The robot's video aerial stands on an aluminium tube of 22.2 mm diameter. The tube passes through a 22.5 mm hole in a flat brace on the mast, and its foot rests in a socket on the radio box. When the box is taken off for service, nothing holds the tube up and it would drop through the brace.

Give the tube something that catches on the brace's upper face. Tube and aerial weigh about 0.45 kg; allow 100 N for a jerk. It stays on the tube for good, must not weaken it, and lives outdoors. 100 a year.

A cross pin would catch the brace too, but needs a hole through the tube, which would weaken it and let in rain. I use a plain collar, bonded on.

It is turned from 6061 bar, the same metal as the tube, so the two don't corrode each other. The 22.5 mm bore leaves about 0.14 mm all round for adhesive. At 33 mm long it has 2,300 mm² of bond, and a 100 N jerk loads that with only 0.04 MPa.

The outside is 28 mm, 2.75 mm beyond the brace's hole on every side, so the collar can't slip through. All edges have a 0.5 mm chamfer, which spares hands and helps the collar onto the tube.

CAD program (build123d, mm):

```python
"""Aerial ferrule."""

from build123d import *

LEAD_IN = 0.5
FERRULE = (28, 33)


def outline(points, radius=0):
    """A polygon whose corners are (x, y) with the common radius, or (x, y, radius)."""
    with BuildSketch() as shape:
        Polygon(*[p[:2] for p in points], align=None)
        for x, y, r in [(*p, radius)[:3] for p in points]:
            if r:
                fillet(shape.vertices().sort_by_distance((x, y, 0))[0], r)
    return shape.sketch


def turned(outside, bore=(), start=0, edge=LEAD_IN, at=Location()):
    """A stepped round body about z. Steps are (diameter, z where it ends); outer corners get a lead-in."""
    def stairs(steps):
        return [(d / 2, z) for (d, end), begin in zip(steps, [start, *(s[1] for s in steps)]) for z in (begin, end)]
    points = [Vector(p) for p in stairs(outside) + stairs(bore or [(0, outside[-1][1])])[::-1]]
    section = []
    for before, p, after in zip(points[-1:] + points, points, points[1:] + points[:1]):
        a, b = p - before, after - p
        drilled = (a + b).Y < 0 and p.X < 13 and start < p.Y < outside[-1][1]
        if edge and p.X and not drilled and a.cross(b).Z > 0 and min(a.length, b.length) > 4 * edge:
            section += [p - a.normalized() * edge, p + b.normalized() * edge]
        else:
            section.append(p)
    spun([(p.X, p.Y) for p in section], at)


def spun(points, at=Location(), mode=Mode.ADD):
    revolve(at * (Plane.XZ * outline(points)), Axis.Z.located(at), mode=mode)


with BuildPart() as sleeve:
    turned([FERRULE], [(22.5, FERRULE[1])])

result = sleeve.part
```
